- Trailing arm that carries the left hub motor of a delivery robot and presses its tyre down.
- Datum: pivot axis at the arm's inboard face; x outboard, y rearward, z up.
- Pivot sleeve: 16 mm, pressed in from x 0 to 43.
- Torsion bar: 8 mm hexagon on the pivot axis, driven from x 43 outward.
- Anti-roll bar: 6 mm hexagon at y 58, z 10, ending at x 18; it is fitted from outboard.
- Stop pin: 10 mm, at y 34, z 3, 22 deep.
- Motor axle: 17 mm at y 95, z 39.5, flat 6 below its centre, shoulder at x 65; offered up from below with a clamp plate on four M6 screws at x 16 and 49, y 80 and 110.
- Motion: 7 degrees each way. Chassis plate 57 above the pivot, with a window that the arm rises into, from x -1 outward and y 47 to 138; floor 43 below.
- Loads: tyre centre at x 92, 180 N usual, 510 N worst; motor torque 13 N m; bar torque up to 29 N m.
- 2,000 a year, wet floors.

Sleeve, bars, stop pin and axle all run along x, so the arm is a 65 mm slice of one 6061-T6 extrusion. The die forms boss, beam, hollow and axle saddle together, and at 2,000 a year it costs far less than a casting die.

The saddle opens downward so that the motor is lifted in with its cable attached. It is extruded with stock and milled to 17.1 mm. The clamp face stands 0.5 mm above the axle's flat, so the screws squeeze the axle and not the arm. Their holes are tapped through 20 mm of aluminium.

Both bar sockets are broached hexagons, 0.1 mm over the bars. The torsion bar's is 22 mm long, outboard of the sleeve. Beyond the anti-roll bar's 18 mm socket an 8 mm hole runs on to the outer face, so that bar slides in from the side. M5 set screws from below keep both bars from creeping. The hollow between pivot and saddle takes out weight and leaves metal round the stop pin.

The part in CadQuery (millimetres):

```python
"""Left arm. It is drawn as the right one, with x outboard, and mirrored at the end: the finished part lies from x 0 to -65, with its outboard face at -65."""

import math
import cadquery as cq

LEAD_IN = 0.5
PRESS = 0.03  # a dowel's hole is reamed so much under its size
TYRE_D = 165
AXLE_D = 17
AXLE_FLAT = 6
AXLE_Z = TYRE_D / 2
PIVOT_Y = -95
PIVOT_Z = 43
ARM_W = 65
SLEEVE_D = 16
SLEEVE_SEAT = 43
BAR_AF = 8
BAR_HOLE = 9.5
SOCKET_PLAY = 0.1
ROLL_BAR_AF, ROLL_BAR_HOLE, ROLL_BAR_AT, ROLL_BAR_SEAT, ROLL_BAR_WAY = 6, 7.2, (58, 10), 18, 8
STOP_PIN_AT = (34, 3)
STOP_PIN_D = 10
CAP_SCREW_X = (16, 49)
CAP_SCREW_Y = 15
SADDLE_D = AXLE_D + 0.1
RIGHT = (1, 0, 0)
LEFT = (-1, 0, 0)


def both(half):
    """A symmetrical outline from one half."""
    return half + [(-p[0], *p[1:]) for p in reversed(half)]


def corners(points):
    """Each corner (u, v) or (u, v, radius) as its place, its radius and the ways to its two neighbours."""
    places = [cq.Vector(p[0], p[1]) for p in points]
    for k, (p, here) in enumerate(zip(points, places)):
        yield here, p[2] if len(p) > 2 else 0, (places[k - 1] - here).normalized(), (places[(k + 1) % len(places)] - here).normalized()


def outline(points):
    """A closed wire with rounded corners."""
    wire, last = cq.Workplane("YZ"), None
    for here, r, back, ahead in corners(points):
        half = back.getAngle(ahead) / 2
        start = here + back * (r / math.tan(half))
        if last is None:
            wire = wire.moveTo(start.x, start.y)
        elif (start - last).Length > 1e-6:
            wire = wire.lineTo(start.x, start.y)
        last = start
        if r:
            middle = here + (back + ahead).normalized() * (r / math.sin(half) - r)
            last = here + ahead * (r / math.tan(half))
            wire = wire.threePointArc((middle.x, middle.y), (last.x, last.y))
    return wire.close()


def bore(at, d, length):
    """A round that starts at a point and runs outboard."""
    return cq.Workplane("YZ", origin=at).circle(d / 2).extrude(length)


def lead_in(at, way, d):
    """The chamfer at the mouth of a bore."""
    length = LEAD_IN + 0.5
    return cq.Solid.makeCone(d / 2 + LEAD_IN, d / 2 + LEAD_IN - length, length, cq.Vector(*at), cq.Vector(*way))


AXLE_AT = (-PIVOT_Y, AXLE_Z - PIVOT_Z)
STOP_PIN_SEAT, STOP_PIN_HOLE = 22, STOP_PIN_D - PRESS  # 10 U7


def hexagon(at, af):
    """A socket through the arm, with flats up and down."""
    return cq.Workplane("YZ", origin=(0, *at)).polygon(6, af / math.cos(math.radians(30))).extrude(ARM_W)


def arm_section():
    """Outline and void of the extrusion: pivot boss, rising beam and the saddle for the motor's axle."""
    (y, z), r, mouth = AXLE_AT, SADDLE_D / 2, SADDLE_D / 2 + 1
    face, top, belly = z - AXLE_FLAT + 0.5, z + 14.5, ROLL_BAR_AT[1] - 12
    saddle = [(y + u, v, radius) for u, v, radius in both([(-mouth, face, 0), (-r, face + mouth - r, 0), (-r, z + r, r)])]
    return ([(-15, -15, 14), (40, -9, 20), (49, belly, 6), (y - 27, belly, 6), (y - 25, face, 1), *saddle,
             (y + 22, face, 1), (y + 22, top, 3), (y - 23, top, 6), (-15, 12, 14)],
            [(14, -5, 2), (23, -5, 2), (23, 13, 3), (47, 15, 3), (62, 22, 3), (63, 44, 3), (14, 20, 3)])


def cap_screws():
    return [(x, AXLE_AT[0] + k * CAP_SCREW_Y) for x in CAP_SCREW_X for k in (-1, 1)]


SET_SCREW_X = (SLEEVE_SEAT + ARM_W) / 2


def make_right_arm():
    skin, void = arm_section()
    arm = (
        outline(skin).extrude(ARM_W)
        .cut(outline(void).extrude(ARM_W))
        .cut(hexagon((0, 0), BAR_AF + SOCKET_PLAY))
        .cut(hexagon(ROLL_BAR_AT, ROLL_BAR_AF + SOCKET_PLAY))
        .cut(bore((ROLL_BAR_SEAT, *ROLL_BAR_AT), ROLL_BAR_WAY, ARM_W))
        .cut(bore((0, 0, 0), SLEEVE_D, SLEEVE_SEAT))
        .cut(bore((0, *STOP_PIN_AT), STOP_PIN_HOLE, STOP_PIN_SEAT))
        .cut(cq.Workplane("XY", origin=(0, 0, AXLE_AT[1] - 10)).pushPoints(cap_screws()).circle(3).extrude(30))
    )
    for bar in ((SET_SCREW_X, 0, 0), (ROLL_BAR_SEAT / 2, *ROLL_BAR_AT)):
        arm = arm.cut(cq.Workplane("XY", origin=bar).circle(2.5).extrude(-20))
    for at, way, d in (
        ((0, 0, 0), RIGHT, SLEEVE_D),
        ((0, *STOP_PIN_AT), RIGHT, STOP_PIN_HOLE),
        ((ARM_W, 0, 0), LEFT, BAR_HOLE),
        ((0, *ROLL_BAR_AT), RIGHT, ROLL_BAR_HOLE),
        ((ARM_W, *ROLL_BAR_AT), LEFT, ROLL_BAR_WAY),
    ):
        arm = arm.cut(cq.Workplane(obj=lead_in(at, way, d)))
    return arm


result = make_right_arm().mirror("YZ")
```
